This door shuts in two wire wheels on the left tower of a foam cutter, and rises with them. Heights are from the floor, widths from the tower's middle (outward positive), depths forward of the tower's face. The wheels are 306 across, centred at 675 and 1,620, and their screws reach 125 forward. Hinge leaves seat at +162, at heights 950 and 1,850, each with two M6 threads 32 apart, 92 forward. A lock plate goes inside at −130, height 1,100, on two M6 studs 86 apart. Two 50 mm uprights at ±130 run from 510 to 1,975, 15 to 65 forward. A dust hood is welded inside the lower inner corner, out to −105. Its back plate stays on the uprights, 65 to 75 forward, and also ends at −105. The wire leaves inward at 525 and 1,770. A snapped wire weighs 55 g and flies at up to 78 m/s. 12 a year.

A snapped wire carries 0.5 × 0.055 × 78² = 167 J at most. I take 2 mm DC01 sheet for that, to be proved by test. The front is 326 wide over its side walls and 1,480 high, from 505 to 1,985. It stands 140 forward, which leaves 13 inside to the wheel screws.

The outer side has a wall 72 deep with holes for the hinge screws. Left open, the inner side has a gap of 73 in front of the upright, through which a hand reaches the wheels. So it has a wall too, from 560, just over the hood, to 1,968, just under the roof's lip. The wall's outside is at −164: it swings past the wheels' rims with 6 to spare, and leaves a slot of under 9 at the upright's bevelled edge. It is 72 deep, but only 62 up to 640, where the hood's back plate stands behind it. A mouth from 1,736 to 1,798 lets the upper wire and its cover through. The wall and the wider front add 1.7 kg. A hand still fits in where the two runs of wire leave. So the machine may run only inside a locked fence, which the bare wire between the towers needs too. A roof 124 deep reaches back over the uprights, and its inner edge turns down in a stepped lip, 14 in front and 50 beside the upright's end. The floor runs from the outer wall to 6 short of the hood, so that it swings past the hood's fixed back plate.

Two 6 mm holes take flush studs for the lock plate, leaving the outside smooth. Small reliefs let the folds end cleanly, and cut edges are broken by 0.3.

The model, in CadQuery:

```python
"""Front left guard.

x is outward from the tower's middle, y up from the roof's top (1,985 over the floor), and z back toward the tower from the door's front face (140 forward).
"""

import math
import cadquery as cq

X, Y, Z = cq.Vector(1, 0, 0), cq.Vector(0, 1, 0), cq.Vector(0, 0, 1)
SIDES = (-1, 1)
PROFILE = 50
HALF = PROFILE / 2
PLATE = 10
SHEET = 2
BEND_RADIUS = 2
BEND = SHEET + BEND_RADIUS
RELIEF = (2.5, 1)  # where a fold ends: width, and depth past the bend
EDGE_BREAK = 0.3  # on cut edges that a hand meets
CLEAR = {3: 3.4, 4: 4.5, 5: 5.5, 6: 6.6, 8: 9, 10: 11, 12: 13}
POST_U = 130
REAR_PLATE_V = -10  # middle of the plates behind the uprights
UPRIGHT_V = REAR_PLATE_V - PLATE / 2 - HALF
GUARD_V = -140
GUARD_U = (-164, 162)  # the inner wall swings past the wheels' rims
GUARD_TOP = 1985
GUARD_FOOT = 505
GUARD_SIDE = 72
GUARD_ROOF = 124
GUARD_LIP = (14, 50)
GUARD_FLOOR_GAP = 6  # lets the floor swing past the hood's back plate
GUARD_INNER_Z = (560, 1968)  # inner wall, from over the hood to under the roof's lip
GUARD_INNER_STEP = (640, 62)  # up to this height it is only so deep, to stay ahead of the hood's back plate
WIRE_MOUTH = (1736, 1798, 14)  # for the upper wire and its cover: bottom, top, and the depth of wall left in front
HINGE_Z = (950, 1850)
HINGE_LEAF = 8
HINGE_AT = (GUARD_U[1] + HINGE_LEAF, -66)
HINGE_REACH = UPRIGHT_V - HINGE_AT[1]
HINGE_SCREWS = 32
LOCK_Z = 1100
LOCK_SCREWS = 86
HOOD = (165, 156, 62)
HOOD_AT = (-188, 478)


def slab(x0, x1, y0, y1, z0, z1):
    return cq.Workplane("XY").box(x1 - x0, y1 - y0, z1 - z0, centered=False).translate((x0, y0, z0))


def flange(edge, width, height, outline=None):
    """A flange folded up from the x axis of the plane `edge`, whose y points out of the sheet."""
    s = math.sqrt(0.5)
    bend = (
        cq.Workplane(cq.Plane(edge.origin, edge.yDir, edge.xDir))
        .moveTo(0, 0)
        .threePointArc((BEND * s, BEND - BEND * s), (BEND, BEND))
        .lineTo(BEND_RADIUS, BEND)
        .threePointArc((BEND_RADIUS * s, BEND - BEND_RADIUS * s), (0, SHEET))
        .close()
        .extrude(width / 2, both=True)
    )
    wall = cq.Plane(edge.origin + edge.yDir * BEND, edge.xDir, edge.yDir * -1)
    outline = outline or [(width / 2, height), (-width / 2, height)]
    leaf = (
        cq.Workplane(wall)
        .polyline([(-width / 2, BEND), (width / 2, BEND), *outline])
        .close()
        .extrude(SHEET)
    )
    return bend.union(leaf)


def edge_at(x, y, out):
    return cq.Plane((x, y, 0), out.cross(Z), Z)


def break_edges(sheet):
    """Breaks both sides of the cut edges of a folded part."""
    def across(edge):
        return math.isclose(edge.Length(), SHEET, abs_tol=0.01)

    cuts = [face for face in sheet.faces("%PLANE").vals() if any(map(across, face.Edges()))]
    return sheet.newObject([edge for face in cuts for edge in face.Edges() if not across(edge)]).chamfer(EDGE_BREAK)


height = GUARD_TOP - GUARD_FOOT - BEND
inner, outer = GUARD_U[0] + BEND, GUARD_U[1] - BEND
lip, corner = GUARD_ROOF - 2 * BEND, 2 * (BEND + RELIEF[1])

door = slab(inner, outer, -height, -BEND, 0, SHEET)
door = door.union(flange(edge_at(outer, -(height + BEND) / 2, X), height - BEND, GUARD_SIDE))
door = door.union(flange(edge_at((inner + outer) / 2, -BEND, Y), outer - inner, GUARD_ROOF))

hood = HOOD_AT[0] + HOOD[0] / 2 + GUARD_FLOOR_GAP
door = door.union(flange(edge_at((hood + outer) / 2, -height, Y * -1), outer - hood, GUARD_ROOF))
door = door.cut(slab(hood - RELIEF[0], hood, -height, RELIEF[1] - height, 0, SHEET))

steps = [(lip / 2, GUARD_LIP[1]), (lip / 2 - PROFILE, GUARD_LIP[1]), (lip / 2 - PROFILE, GUARD_LIP[0]), (-lip / 2, GUARD_LIP[0])]
door = door.union(flange(cq.Plane((inner, 0, GUARD_ROOF - lip / 2), Z, Y * -1), lip, GUARD_LIP[1], steps))
door = door.cut(slab(inner, inner + RELIEF[1], -SHEET, 0, GUARD_ROOF - lip - RELIEF[0], GUARD_ROOF - lip))

(low, high), (step, shallow), (sill, top, strip) = GUARD_INNER_Z, GUARD_INNER_STEP, WIRE_MOUTH
middle = (low + high) / 2
inner_wall = [(high, GUARD_SIDE), (top, GUARD_SIDE), (top, strip), (sill, strip), (sill, GUARD_SIDE), (step, GUARD_SIDE), (step, shallow), (low, shallow)]
door = door.union(
    flange(edge_at(inner, middle - GUARD_TOP, X * -1), high - low, GUARD_SIDE, [(z - middle, depth) for z, depth in inner_wall])
)
for z in (low - RELIEF[0], high):
    door = door.cut(slab(inner, inner + RELIEF[1], z - GUARD_TOP, z - GUARD_TOP + RELIEF[0], 0, SHEET))

# corner reliefs
door = door.cut(
    cq.Workplane("XY")
    .pushPoints([(GUARD_U[1], 0), (GUARD_U[1], -height - BEND)])
    .box(corner, corner, corner)
)
door = break_edges(door)

hinge_screws = (
    cq.Workplane("YZ", origin=(GUARD_U[1], 0, 0))
    .pushPoints([(z - GUARD_TOP + k * HINGE_SCREWS / 2, HINGE_AT[1] - HINGE_REACH - GUARD_V) for z in HINGE_Z for k in SIDES])
    .circle(CLEAR[6] / 2)
    .extrude(-SHEET)
)
# flush studs for the lock plate
lock_studs = (
    cq.Workplane("XY")
    .pushPoints([(-POST_U, LOCK_Z - GUARD_TOP + k * LOCK_SCREWS / 2) for k in SIDES])
    .circle(6 / 2)
    .extrude(SHEET)
)
result = door.cut(hinge_screws).cut(lock_studs)
```
